Turning fork under a robot's head. Datum: its turning axis, level with its underside; x across, y rearward, z up.
- Hollow shaft below: 26 mm spigot, four M3 on a 33 circle at 45°; 6 mm stop pin at (0, −30).
- Nodding shaft along x at (y 0, z 61): two flanged bearings 8 × 16 × 5, a 35 mm seat between.
- Servo, 34 long in x, y −5 to 41.5: 20 mm hub out at +x, (6.25, 25.75); M2.5 from −x at y −1.75/38.25, z 14.75/36.75; 16 mm plug way at (28.25, 25.75).
- 3 mm pins, +x side: (7.1, 43.6), (−10.0, 45.1). M3 spring anchor, −x side: (10.4, 44).
- Upright 4 mm pins: (±22.25, −4), entering at z 87.
- Round cover, inner radius 50.5, seated at x ±26: M3 at y ±10, z 4.
- 100 N sideways at the nodding shaft.

Bearings, servo drive and stops all refer to each other here, so one milled block of 6061-T6 is better than a bent fork whose cheeks would need aligning. Both bearing seats are reamed in line before the fork is opened.

- The cheeks stand 37 mm apart, 1 mm clear of the seat on each side, and are 7.5 mm thick. The base is 8 mm, enough for the cover's M3 threads in its edge.
- The rear edge at y 42 just covers the servo; above it the cheeks slope forward. All corners stay inside 50.5 mm.
- A 21 mm hole lets the servo's hub through one cheek. This is the weak section: if that cheek takes the whole 100 N, 3,525 N mm on 328 mm³ gives 11 MPa.
- Servo screws sink into the other cheek.
- Pin holes are 0.02 mm under size, for a press fit.

The model, in build123d:

```python
"""Neck bracket. Heights count from the robot's floor: the underside, the brief's z 0, lies at z 931."""

import math
from build123d import *

LEAD_IN = 0.5
PRESS = 0.02
PITCH_OF = {2: 0.4, 2.5: 0.45, 3: 0.5, 4: 0.7, 5: 0.8, 6: 1}
CLEAR = {2: 2.4, 2.5: 2.9, 3: 3.4, 4: 4.5, 5: 5.5, 6: 6.6}
PITCH_DOWN = 15
PITCH_UP = 25
HEAD_OVERTRAVEL = 1
PIVOT_Z = 992
SERVO_BACK_HOLES = [(x, y) for x in (-11, 11) for y in (-8, 32)]
SERVO_SOCKET = 22
STOP_R = 30
YAW_SPIGOT = 26
YAW_PCD = 33
BRACKET_Z, BRACKET_BASE, BRACKET_Y, CHEEK_IN, CHEEK_OUT, CHEEK_R, COLLAR_SCREWS = 931, 8, (-37, 42), 18.5, 26, 14, 20
CRANK_AT = (6.25, 956.75)
CRANK_HUB = 20
PITCH_BEARING = (8, 10.6, 16, 5)
PITCH_BEARING_SEAT = PITCH_BEARING[2] - PRESS / 2
SEAT_H = 22
PLUG_WAY_D = 16
HEAD_PIN_D = 3
PITCH_STOP_ARM = 14
GATE_PIN = (4, 30)
GATE_DEPTH = 10
GATE_Y = -4
GATE_BOSS = (2, 18, 26)
GATE_X = (CHEEK_IN + CHEEK_OUT) / 2
BALANCE_WIRE = 1.8
BALANCE_R = 7.5
ANCHOR = (4, 5)
ANCHOR_DROP = 17
MIN, MID, MAX = Align.MIN, Align.CENTER, Align.MAX
STANDING, HANGING = (MID, MID, MIN), (MID, MID, MAX)
SIDES = (1, -1)
X = Vector(1, 0, 0)
Z = Vector(0, 0, 1)
CUT = Mode.SUBTRACT


def sin(deg):
    return math.sin(math.radians(deg))


def cos(deg):
    return math.cos(math.radians(deg))


def point(frame, *at):
    return (frame * Pos(*at)).position


def facing(at, direction, x_dir=None):
    """A place whose z points along direction: a screw's seat, or the mouth of a hole."""
    return Plane(at, x_dir=x_dir, z_dir=direction).location


def ring(diameter, count, start=45):
    return [(diameter / 2 * cos(start + 360 * k / count), diameter / 2 * sin(start + 360 * k / count)) for k in range(count)]


def hole(places, d, depth):
    with Locations(*places):
        Cylinder(d / 2, depth, align=HANGING, mode=CUT)


def tapped(places, d, depth):
    """A blind thread, with the tap drill three pitches deeper."""
    hole(places, d, depth)
    hole(places, round(d - PITCH_OF[d], 1), depth + 3 * PITCH_OF[d])


def lead_in(places, d):
    with Locations(*places):
        Cone(d / 2, d / 2 + LEAD_IN, LEAD_IN, align=HANGING, mode=CUT)


def outline(corners):
    """A face through corners (u, v) or (u, v, radius)."""
    with BuildSketch() as sketch:
        turn = sum(a[0] * b[1] - a[1] * b[0] for a, b in zip(corners, [*corners[1:], corners[0]]))
        Polygon(*[c[:2] for c in corners[::1 if turn > 0 else -1]], align=None)
        for u, v, *radius in corners:
            if radius:
                fillet(sketch.vertices().sort_by_distance((u, v, 0))[0], radius[0])
    return sketch.sketch


def across(corners, width=600, mode=Mode.ADD):
    """Extrudes a side view (y, z) to both sides."""
    extrude(Plane.YZ * outline(corners), amount=width / 2, both=True, mode=mode)


STOP_PIN_D = 6
STOP_PIN_SEAT = STOP_PIN_D - PRESS
YAW_BOLTS = ring(YAW_PCD, 4)
PITCH_SERVO_BOLTS = [(CRANK_AT[0] + y, CRANK_AT[1] - x) for x, y in SERVO_BACK_HOLES]
PITCH_SERVO_SINK, SERVO_COUNTERBORE = 3, 5
PLUG_WAY = facing((-CHEEK_OUT, CRANK_AT[0] + SERVO_SOCKET, CRANK_AT[1]), -X)
COLLAR_Z = BRACKET_Z + BRACKET_BASE / 2
HEAD_PIN_SEAT = HEAD_PIN_D - PRESS
PITCH_STOPS = [tuple(point(Pos(0, 0, PIVOT_Z) * Rot(-s * (limit + HEAD_OVERTRAVEL), 0, 0), 0, s * PITCH_STOP_ARM, -(SEAT_H + HEAD_PIN_D) / 2))[1:] for s, limit in zip(SIDES, (PITCH_UP, PITCH_DOWN))]
GATE_SEAT, GATE_MOUTHS = GATE_PIN[0] - PRESS, [Pos(s * GATE_X, GATE_Y, PIVOT_Z + GATE_BOSS[2]) for s in SIDES]
ANCHOR_SEAT = facing((-CHEEK_OUT, BALANCE_R + (BALANCE_WIRE + ANCHOR[0]) / 2, PIVOT_Z - ANCHOR_DROP), -X)

(front, back), base, (boss, foot, top) = BRACKET_Y, BRACKET_Z + BRACKET_BASE, GATE_BOSS
with BuildPart() as bracket:
    across([(front, BRACKET_Z), (back, BRACKET_Z), (back, CRANK_AT[1] + 17, 4), (boss, PIVOT_Z + foot, 10), (boss, PIVOT_Z + top, 2), (-CHEEK_R, PIVOT_Z + top, 4),
            (-CHEEK_R, base, 10), (front, base)], 2 * CHEEK_OUT)
    with Locations((0, 0, base)):
        Box(2 * CHEEK_IN, 100, 100, align=STANDING, mode=CUT)
    hole([facing((CHEEK_OUT, 0, PIVOT_Z), X)], PITCH_BEARING_SEAT, 2 * CHEEK_OUT)
    lead_in([facing((s * CHEEK_OUT, 0, PIVOT_Z), s * X) for s in SIDES], PITCH_BEARING_SEAT)
    hole([facing((CHEEK_OUT, *CRANK_AT), X)], CRANK_HUB + 1, CHEEK_OUT)
    servo = [facing((-CHEEK_OUT, *at), -X) for at in PITCH_SERVO_BOLTS]
    hole(servo, CLEAR[2.5], CHEEK_OUT)
    hole(servo, SERVO_COUNTERBORE, PITCH_SERVO_SINK)
    hole([PLUG_WAY], PLUG_WAY_D, CHEEK_OUT)
    lead_in([PLUG_WAY], PLUG_WAY_D)
    hole([facing((CHEEK_OUT, *at), X) for at in PITCH_STOPS], HEAD_PIN_SEAT, CHEEK_OUT)
    hole(GATE_MOUTHS, GATE_SEAT, GATE_DEPTH)
    hole(GATE_MOUTHS, GATE_PIN[0] - 0.2, GATE_DEPTH + 1)
    hole([ANCHOR_SEAT], 3, CHEEK_OUT)
    hole([(0, 0, base)], YAW_SPIGOT, BRACKET_BASE)
    lead_in([facing((0, 0, BRACKET_Z), -Z)], YAW_SPIGOT)
    hole([(*at, base) for at in YAW_BOLTS], CLEAR[3], BRACKET_BASE)
    hole([(0, -STOP_R, base)], STOP_PIN_SEAT, BRACKET_BASE)
    tapped([facing((s * CHEEK_OUT, y * COLLAR_SCREWS / 2, COLLAR_Z), s * X) for s in SIDES for y in SIDES], 3, 7)

result = bracket.part
```
